The last gear of a micro servo also carries the horn: a 20-tooth spline, 4.9 mm over its tips and 4.3 at its roots, with an M2.5 screw, standing at least 3 mm out of a case that ends at 6.9. Heights run from the top of a wheel that turns under this part: the driving pinion (10 teeth, module 0.3, 20 degrees, shift +0.5, 6 mm away, ratio 3) spans 0 to 2.7, a loose gear on the same axis ends at 0.15, a 5 mm bore ball bearing sits at 4.1 to 6.1, and a 1.47 mm stem, with a flat 0.45 mm from its axis over the last 1.2 mm, ends at 3.8 and turns with the part. It carries 0.34 N m, 76 N at the teeth, a 50 N push into the stem and 0.1 mm of end play; it must stop 90 degrees to each side of centre, on case shoulders between 2.9 and 4.1, 4.0 to 5.0 mm from the axis, whose faces lie 0.8 mm past the axis toward the pinion, and 100,000 a year are needed.

Gear, stop, journal and spline are one piece, so the stall torque crosses no joint on its way to the horn. Metal injection moulding in 16MnCr5 forms the teeth, spline and tab. The M2.5 thread is then tapped, the stem's seat sized, the journal ground to 4.99 mm and the part nickel plated.

Thirty teeth of module 0.3 give the ratio, with a 2.4 mm face for 76 N. A ring is cored 1.8 mm deep from below, which evens out the sections and saves mass.

The tab is 1.6 mm wide and reaches 4.85 mm. A 5.8 mm shoulder meets the bearing's inner ring after 0.1 mm of play.

The stem first slides into a 1.5 mm guide 2.5 mm deep, then presses into a D-shaped socket 1 mm long. Only the teeth are hardened, so the socket stays soft enough to size and press. The stem bears on its floor, with about 0.8 mm of steel left under the screw's drilled hole.

CAD program (build123d, mm):

```python
"""Output gear.

The part is drawn from its underside, z = 0, which lies 0.3 mm above the brief's datum.
UPPER_SEAM and the constants that end in _Z count from the bottom of the servo's case, where that underside is at OUT_Z.
"""

import math
from functools import cache
from typing import NamedTuple
from build123d import *

EDGE_R = 0.4
UPPER_SEAM = 19
TIP_Z = 33.3
TOWER_D = 11.4
FIT = 0.05
MOUTH = 0.15
THRUST_HIGH = 0.2
PRESSURE_ANGLE, TOOTH_DEPTH = math.radians(20), 2.2  # the depth in modules


class Gear(NamedTuple):
    module: float
    teeth: int
    shift: float
    addendum: float
    thinning: float

    @property
    def pitch_d(self):
        return self.module * self.teeth

    @property
    def tip_d(self):
        return self.module * (self.teeth + 2 * (self.addendum + self.shift))

    @property
    def root_d(self):
        return self.tip_d - 2 * TOOTH_DEPTH * self.module


WHEEL_FORM = (-0.5, 1.1, 0.02)
COARSE = 0.3
OUTPUT_GEAR = Gear(COARSE, 30, *WHEEL_FORM)
SPLINE_D, SPLINE_ROOT_D, SPLINE_TEETH, SPLINE_LAND = 4.9, 4.3, 20, 0.12  # 20-tooth micro servo horn
FACE_A = 0.7
FACE_B = 0.8
FACE_C = 1.8
FACE_OUT = 2.4
GEAR_GAP, GEAR_ROOM, BREAK = 0.3, 0.2, 0.1  # between wheels, round their tips, and on small edges
OUTPUT_FLOAT = 0.1
A_Z = UPPER_SEAM + THRUST_HIGH
B_Z = A_Z + FACE_A + GEAR_GAP
C_Z = B_Z + FACE_B + GEAR_GAP
OUT_Z = C_Z + FACE_C + GEAR_GAP
RUN = 0.03
GRIP = 0.03
STEM_BORE = 1.5
STEM_D, STEM_Z, STEM_LONG = STEM_BORE - RUN, 9.7, 17.2
STEM_FLAT = 0.45
KEY_LONG = 1
BEARING_WIDE = 2
BEARING_Z = 27.2
JOURNAL_D = 4.99
SHOULDER_D = 5.8
HORN_THREAD, HORN_PITCH, HORN_SINK = 2.5, 0.45, 2.9  # M2.5 horn screw
HORN_DEEP, HORN_DRILL_DEEP, DRILL_POINT = 4, 5, 118
STOP_WIDE = 1.6
STOP_REACH = 4.85
STOP_HIGH = BEARING_Z - GEAR_ROOM - OUT_Z - FACE_OUT
UP = (Align.CENTER, Align.CENTER, Align.MIN)


def level(z):
    return Plane.XY.offset(z)


def section(points):
    """A closed (radius, z) outline, to be revolved about z."""
    with BuildSketch(Plane.XZ) as outline:
        with BuildLine():
            Polyline(*points, close=True)
        make_face()
    return outline.sketch


def point_long(radius):
    return radius / math.tan(math.radians(DRILL_POINT / 2))


def flank_angle(gear, radius):
    """Half the angle, in degrees, that a tooth takes up at this radius."""
    thick = gear.module * (math.pi / 2 + 2 * gear.shift * math.tan(PRESSURE_ANGLE)) - gear.thinning
    roll = math.acos(min(gear.pitch_d / 2 * math.cos(PRESSURE_ANGLE) / radius, 1))
    return math.degrees(thick / gear.pitch_d + math.tan(PRESSURE_ANGLE) - PRESSURE_ANGLE - math.tan(roll) + roll)


def polar(radius, angle):
    return radius * math.cos(math.radians(angle)), radius * math.sin(math.radians(angle))


@cache
def tooth_outline(gear):
    """All involute teeth of a gear, with fully rounded roots; the first stands on +x."""
    root, tip, step = gear.root_d / 2, gear.tip_d / 2, 360 / gear.teeth
    foot = max(root + gear.module / 2, gear.pitch_d / 2 * math.cos(PRESSURE_ANGLE))
    flank = [(r, flank_angle(gear, r)) for r in (foot + (tip - foot) * (k / 4) ** 2 for k in range(5))]
    foot_angle, tip_angle = flank[0][1], flank[-1][1]
    with BuildSketch() as outline:
        with BuildLine():
            for middle in (k * step for k in range(gear.teeth)):
                for side in (-1, 1):
                    for stretch in (flank[:3], flank[2:]):
                        ThreePointArc(*[polar(r, middle + side * a) for r, a in stretch])
                CenterArc((0, 0), tip, middle - tip_angle, 2 * tip_angle)
                ThreePointArc(polar(foot, middle + foot_angle), polar(root, middle + step / 2), polar(foot, middle + step - foot_angle))
        make_face()
    return outline.sketch


def stem_socket(stock=0.0):
    """A D-shaped hole that is a light press on the stem's flatted end, so that the stem turns with the gear without backlash."""
    with BuildSketch(mode=Mode.PRIVATE) as socket:
        Circle((STEM_D - GRIP) / 2 - stock)
        with Locations((0, STEM_FLAT - GRIP / 2 - stock)):
            Rectangle(STEM_D, STEM_D, align=(Align.CENTER, Align.MIN), mode=Mode.SUBTRACT)
    return socket.sketch


OUT_SHOULDER, OUT_TIP, STEM_SEAT = BEARING_Z - OUTPUT_FLOAT - OUT_Z, TIP_Z - OUT_Z, STEM_Z + STEM_LONG - OUT_Z
STEM_GUIDE = STEM_SEAT - KEY_LONG
OUT_JOURNAL = BEARING_Z + BEARING_WIDE - OUT_Z
OUT_CORE_RING, OUT_CORE_DEEP = (3.4, 6.6), 1.8


def output_blank(face_stock=0.0, journal_stock=0.0, seat_stock=0.0):
    """The output gear as it is sintered, before its end is faced and tapped, its seat sized and its journal ground."""
    tip = OUT_TIP + face_stock
    half_land, step = math.degrees(SPLINE_LAND / SPLINE_D), 360 / SPLINE_TEETH
    serration = [(SPLINE_D / 2, -half_land), (SPLINE_D / 2, half_land), (SPLINE_ROOT_D / 2, step / 2 - half_land / 2), (SPLINE_ROOT_D / 2, step / 2 + half_land / 2)]
    with BuildPart() as part:
        extrude(tooth_outline(OUTPUT_GEAR), amount=FACE_OUT)
        with BuildSketch():
            Circle(OUT_CORE_RING[1] / 2)
            Circle(OUT_CORE_RING[0] / 2, mode=Mode.SUBTRACT)
        extrude(amount=OUT_CORE_DEEP, mode=Mode.SUBTRACT)

        # stop tab, and the shoulder and journal for the bearing
        with BuildSketch(level(FACE_OUT)):
            Circle(STOP_REACH)
            Rectangle(TOWER_D, STOP_WIDE, align=(Align.MIN, Align.CENTER), mode=Mode.INTERSECT)
        extrude(amount=STOP_HIGH)
        with Locations((0, 0, FACE_OUT)):
            Cylinder(SHOULDER_D / 2, OUT_SHOULDER - FACE_OUT, align=UP)
            Cylinder(JOURNAL_D / 2 + journal_stock, OUT_JOURNAL - FACE_OUT, align=UP)

        # spline, with a lead-in for the horn
        with BuildSketch(level(OUT_JOURNAL)):
            Polygon(*[polar(r, k * step + a) for k in range(SPLINE_TEETH) for r, a in serration], align=None)
        extrude(amount=tip - OUT_JOURNAL)
        land_r = SPLINE_ROOT_D / 2 - FIT
        corner = [(SPLINE_D / 2 + BREAK, OUT_TIP - EDGE_R), (land_r, OUT_TIP), (land_r, tip + 1), (SPLINE_D, tip + 1)]
        revolve(section(corner), Axis.Z, mode=Mode.SUBTRACT)

        # the stem's seat: a sliding guide as deep as the hardened teeth, then a soft D-shaped socket on whose floor the stem bears
        guide_r = STEM_BORE / 2 - seat_stock
        guide = [(0, 0), (STEM_BORE / 2 + MOUTH, 0), (guide_r, MOUTH + seat_stock), (guide_r, STEM_GUIDE), (0, STEM_GUIDE + point_long(guide_r))]
        revolve(section(guide), Axis.Z, mode=Mode.SUBTRACT)
        extrude(stem_socket(seat_stock), amount=STEM_SEAT, mode=Mode.SUBTRACT)
    return part.part


core_r = (HORN_THREAD - HORN_PITCH) / 2
with BuildPart() as part:
    add(output_blank())
    with Locations(level(OUT_TIP)):
        CounterSinkHole(HORN_THREAD / 2, HORN_SINK / 2, HORN_DEEP, 90)
    drilled = [(0, OUT_TIP), (core_r, OUT_TIP), (core_r, OUT_TIP - HORN_DRILL_DEEP), (0, OUT_TIP - HORN_DRILL_DEEP - point_long(core_r))]
    revolve(section(drilled), Axis.Z, mode=Mode.SUBTRACT)

result = part.part
```
